Please design the strip that clamps the front rubber blade of a curved squeegee. All radii are about the squeegee's pivot, heights are from the floor.

The blade is 4 mm rubber with its inner face at radius 467, standing against a stainless wall outside it. Blade and wall span 61.5° to each side of the centre line. Nine M5 button-head screws come from the inside, every 14° from -56° to 56°, at height 28, into threads in the wall. The blade's upper edge is at 37. A gate in its middle, under the centre screw, reaches up to 16. The blade must be free to bend below about 20.

Rotating brushes pass inside at radius 444, and the ends of the rubber skirts round them stand at radius 451, from height 12 up. Detergent and grit all day; blades are changed often. 200 a year.

Screws alone would pinch the rubber at nine points 114 mm apart and let it bulge between them. The strip spreads their force. I use 2 mm stainless 304, since it lives in detergent and comes off at every blade change. It is cut flat with its holes, then rolled to an inner radius of 465, so it lies on the blade without being pulled into shape.

It is 16 mm wide, from height 20 to 36. The lower edge sets where the blade starts to bend and stays 4 mm above the gate. The upper edge stops 1 mm below the top of the rubber. The strip runs the blade's full arc, so the last 5.5° beyond the end screws is held too.

The nine holes are 5.5 mm, which lets the screws find their threads through the soft rubber. With 2.75 mm heads the inside reaches in to radius 462, 18 mm clear of the brushes and 11 mm clear of their skirts.

The model, in CadQuery:

```python
"""Front strap."""

import math
import cadquery as cq

CLEAR = {3: 3.4, 4: 4.5, 5: 5.5, 6: 6.6, 8: 9, 10: 11, 12: 13}  # ISO 273 clearance holes
STRAP_T = 2
BLADE_T = 4
BLADE_SCREW_Z = 28
STRAP_H = 16
FRONT_WALL_R, FRONT_WALL_ARC = 471, 61.5  # about the kingpin
BLADE_SCREW_ANGLES = range(-56, 57, 14)


def polar(r, angle, x=0, y=0):
    return x + r * math.cos(math.radians(angle)), y + r * math.sin(math.radians(angle))


def band(r, t, z0, z1, arc):
    """A strip rolled to the inner radius r, arc degrees to each side of +x."""
    return (
        cq.Workplane("XY", origin=(0, 0, z0))
        .moveTo(*polar(r, -arc))
        .threePointArc((r, 0), polar(r, arc))
        .lineTo(*polar(r + t, arc))
        .threePointArc((r + t, 0), polar(r + t, -arc))
        .close()
        .extrude(z1 - z0)
    )


r = FRONT_WALL_R - BLADE_T - STRAP_T
t = STRAP_T
z0 = BLADE_SCREW_Z - STRAP_H / 2
z1 = BLADE_SCREW_Z + STRAP_H / 2
arc = FRONT_WALL_ARC
angles = BLADE_SCREW_ANGLES
z = BLADE_SCREW_Z
d = CLEAR[5]

strip = band(r, t, z0, z1, arc)
drill = cq.Workplane("YZ", origin=(r - 1, 0, z)).circle(d / 2).extrude(t + 2)
for a in angles:
    strip = strip.cut(drill.rotate((0, 0, 0), (0, 0, 1), a))

result = strip
```
